Please design the elevator's sheet for a small indoor aircraft that flies at 5 m/s. It is the rearmost piece, over 430 mm behind the balance point, so aim for less than 2 g.

Datum: the middle of the hinge axis, which lies in the underside. The elevator swings 25° up and down. The fixed tailplane ahead is 1.5 mm thick, 344 mm wide, and ends 0.5 mm before the axis. Match its width, and give at least 15,000 mm² of area. Hinge tape covers the underside up to 6 mm behind the axis.

A 1 mm thick control horn passes through the sheet in the middle, from 3.5 to 18 mm behind the axis. A 2 mm carbon tube, 260 mm long, lies across the top 7 mm behind the axis, and takes the twist. The underside will be covered with film and a light brace. Air load at full throw is about 0.3 N. Three a year.

A full sheet of the size needed, 344 × 50.5 mm in 1.5 mm foam, gives 17,400 mm² but weighs 3.9 g. Since film covers the underside anyway, I cut it by laser into a frame. Eight openings of about 37 × 37 mm leave 1.4 g.

The front bar runs from 0.5 to 10 mm behind the axis, so that both the tape and the carbon tube lie on solid foam. The tube carries the twist out from the horn, which allows thin bars elsewhere: 4 mm at the rear and the ends, and 5 mm between openings.

The middle bar is 8 mm wide and holds the horn's slot, 1.1 × 14.6 mm for a close glue fit.

The front edge stands 0.5 mm behind the axis. At 25° up, its upper corner swings 0.2 mm past the axis and still clears the tailplane by 0.3 mm.

CAD program (build123d, mm):

```python
"""Elevator. y points aft from the hinge; z = 0 is the middle of the sheet, 0.75 above the hinge axis."""

from build123d import *

THIN = 1.5
HORN_T = 1
GLUE = 0.1
GAP = 1
HORN_FROM = 3.5
HORN_TO = 18
ELEVATOR_CHORD = 51
TAIL_SPAN = 344
ELEVATOR_BAYS = (4, 168, 4, 10, 47)
FRAME_RIB = 5
SIDES = (1, -1)  # port, starboard
ELEVATOR_SPAN = (-TAIL_SPAN / 2, TAIL_SPAN / 2)


def make_surface(corners, thickness=THIN, horn_to=HORN_TO, horn_t=HORN_T):
    with BuildPart() as surface:
        with BuildSketch():
            Polygon(*corners, align=None)
            with Locations((0, (HORN_FROM + horn_to) / 2)):
                Rectangle(horn_t + GLUE, horn_to - HORN_FROM + GLUE, mode=Mode.SUBTRACT)
        extrude(amount=thickness / 2, both=True)
    return surface.part


def bays(inner, outer, count, front, back):
    """The openings of a frame, to both sides of its middle."""
    pitch = (outer - inner + FRAME_RIB) / count
    with BuildSketch() as openings:
        with Locations(*[(s * (inner + outer) / 2, (front + back) / 2) for s in SIDES]), GridLocations(pitch, 0, count, 1):
            RectangleRounded(pitch - FRAME_RIB, back - front, 4)
    return openings.sketch


left, right = ELEVATOR_SPAN
with BuildPart() as elevator:
    add(make_surface([(left, GAP / 2), (right, GAP / 2), (right, ELEVATOR_CHORD), (left, ELEVATOR_CHORD)]))
    extrude(bays(*ELEVATOR_BAYS), THIN, both=True, mode=Mode.SUBTRACT)

result = elevator.part
```
